- Passes the pull of an M6 bolt to the front of a blade mount, drawing it onto a spindle's taper. With no mount fitted it sits on the bare shaft tip.
- Datum: the face it bears on. Behind that face is an 8 mm bore, 3 mm deep in the shaft and 7 mm in the mount. The shaft tip is 15.3 mm across, the mount's face about 18 mm.
- Bolt: 12 mm head with a 90 degree cone beneath, 9.6 mm at the head.
- Blade and nut must pass over the washer; the nut's thread is bored 18.25 mm.
- Tightening: 6 N m, about 5 kN of pull.
- Speed 60,000 rpm, so it must sit true; wet.
- One per spindle, 300 a year.

At 60,000 rpm even a washer has to be centred. A 7.99 mm spigot, 2.5 mm long, enters the 8 mm bore and stops short of the shaft bore's floor. The most it can sit off centre is 0.005 mm, which on about 5.5 g makes 1.1 N at top speed.

The bolt is centred by a cone. The countersink is 9.2 mm at the face, smaller than the bolt's 9.6 mm, so the head stands 0.2 mm clear and only the cones touch. The 5 kN pull there is about 138 MPa over the projected ring.

At 18 mm across, the washer covers the mount's face and still lets the nut slide over it. It is 3 mm thick.

Stainless 303 turns easily and stands the water. Spigot and seating face are ground together, so that they are square to each other.

The part in OpenSCAD (millimetres):

```openscad
// Nose washer. y runs toward the spindle from the countersunk front face; the face it bears on lies at y = 3.

$fn = 96;

EDGE = 0.3;
WASHER_D = 18;
WASHER_T = 3;
WASHER_BORE_D = 6.2;
PILOT_D = 8;
PILOT_PLAY = 0.01;
PILOT_L = 2.5;
BOLT_CONE_D = 9.6;
BOLT_GAP = 0.2;

WASHER_H = WASHER_T + PILOT_L;
WASHER_CONE_D = BOLT_CONE_D - 2 * BOLT_GAP;

module half_section() {
    outside_r = WASHER_D / 2;
    pilot_r = (PILOT_D - PILOT_PLAY) / 2;
    bore_r = WASHER_BORE_D / 2;
    cone_r = WASHER_CONE_D / 2;

    polygon([
        [cone_r, 0],
        [outside_r - EDGE, 0],
        [outside_r, EDGE],
        [outside_r, WASHER_T - EDGE],
        [outside_r - EDGE, WASHER_T],
        [pilot_r, WASHER_T],
        [pilot_r, WASHER_H - EDGE],
        [pilot_r - EDGE, WASHER_H],
        [bore_r, WASHER_H],
        [bore_r, cone_r - bore_r]
    ]);
}

rotate([-90, 0, 0])
    rotate_extrude()
        half_section();
```
